- One of the long arms of a scissor lift that raises a camera head on a sewer crawler.
- Datum: the foot pin's centre and the arm's inner face there; distances run along the arm.
- M4 pins at 0 (foot), 100 (crossing) and 250 mm (top). At the top the arm's inner face must lie 9 mm further outboard.
- The crossing arm lies 3.5 to 6 mm outboard of the datum face. Folded, it ends at 189 mm.
- Folded, a camera housing stands against the datum face from 200 mm onward, and the arm must pass outside it.
- Folded, an 8 mm cross rod lies with its axis at 179.4 mm, 10 mm below the arm's centre line.
- Load: 45 N at the foot, across a lever of 75 mm to the crossing at full lift.
- Sewage and grit. 300 a year.

The arm must start to change planes between 189 and 200 mm, after the other arm ends and before the housing begins. A flat strip with a jog does that in one piece. I cut it from 2.5 mm stainless 304 and bend it twice by 35°. The jog starts at 192 mm and moves the top end 9 mm outboard.

The strip is 24 mm wide and narrows to 9 mm radii at the ends. Bending at the crossing is 45 N × 75 mm = 3.4 N m. On a section of about 240 mm³ that is 14 MPa, so the sheet is chosen for stiffness and handling.

A round notch of 7.5 mm radius in the lower edge takes the cross rod when folded, with 1 mm between them. 17 mm of the width remains there.

The three holes are 4.1 mm, close on the M4 threads, because their position sets whether the lift stays level.

CAD program (CadQuery, mm):

```python
"""Left inner arm."""

from math import asin, cos, degrees, radians, sin, sqrt, tan
import cadquery as cq

SHEET = 2.5
BEND_R = 2.5
OUTER_ARM, INNER_ARM, CROSSING, ARM_W, ARM_END_R, NOTCH_R = 200, 250, 0.4, 24, 9, 7.5
PIVOT_Y = 41
RISE_FOLDED = 14
RISE_FULL = 166
JOG = 9
JOG_AT = 192
JOG_ANGLE = 35


def scissor(rise):
    """y of the centre pin, the lower slider, the upper slider and the ear pin at that rise."""
    outer, inner = sqrt(OUTER_ARM**2 - rise**2), sqrt(INNER_ARM**2 - rise**2)
    centre = PIVOT_Y - CROSSING * outer
    return centre, centre - CROSSING * inner, PIVOT_Y - outer, centre + (1 - CROSSING) * inner


LOW_SLOT = [scissor(rise)[1] for rise in (RISE_FOLDED, RISE_FULL)]


def polar(r, angle):
    return r * cos(radians(angle)), r * sin(radians(angle))


def arm_blank(length, pin_r, height):
    """An arm along x, notched where it folds down over the rod at the other arm's foot; pin_r is the rod's radius plus the gap above it."""
    taper, (along, aside) = 22, polar(PIVOT_Y - LOW_SLOT[0], -degrees(asin(RISE_FOLDED / length)))
    return (
        cq.Workplane("XY")
        .moveTo(0, -ARM_END_R)
        .lineTo(taper, -ARM_W / 2)
        .lineTo(length - taper, -ARM_W / 2)
        .lineTo(length, -ARM_END_R)
        .threePointArc((length + ARM_END_R, 0), (length, ARM_END_R))
        .lineTo(length - taper, ARM_W / 2)
        .lineTo(taper, ARM_W / 2)
        .lineTo(0, ARM_END_R)
        .threePointArc((-ARM_END_R, 0), (0, -ARM_END_R))
        .close()
        .extrude(height)
        .pushPoints([(along, aside + pin_r - NOTCH_R)])
        .circle(NOTCH_R)
        .cutBlind(height)
    )


run, middle = JOG / tan(radians(JOG_ANGLE)), BEND_R + SHEET / 2
line = ((-20, 0), (JOG_AT, 0), (JOG_AT + run, JOG), (INNER_ARM + 20, JOG))
shift = SHEET * tan(radians(JOG_ANGLE / 2))

strip = (
    cq.Workplane("XZ")
    .workplane(offset=-ARM_W)
    .polyline([*line, *((x - shift, z + SHEET) for x, z in line[::-1])])
    .close()
    .extrude(2 * ARM_W)
)
for x, z, r in (
    (JOG_AT, 0, middle + SHEET / 2),
    (JOG_AT - shift, SHEET, BEND_R),
    (JOG_AT + run, JOG, BEND_R),
    (JOG_AT + run - shift, JOG + SHEET, middle + SHEET / 2),
):
    strip = strip.edges("|Y").edges(cq.selectors.NearestToPointSelector((x, 0, z))).fillet(r)

result = (
    arm_blank(INNER_ARM, 5, JOG + SHEET)
    .intersect(strip)
    .pushPoints([(x, 0) for x in (0, CROSSING * INNER_ARM, INNER_ARM)])
    .circle(4.1 / 2)
    .cutBlind(JOG + SHEET)
)
```
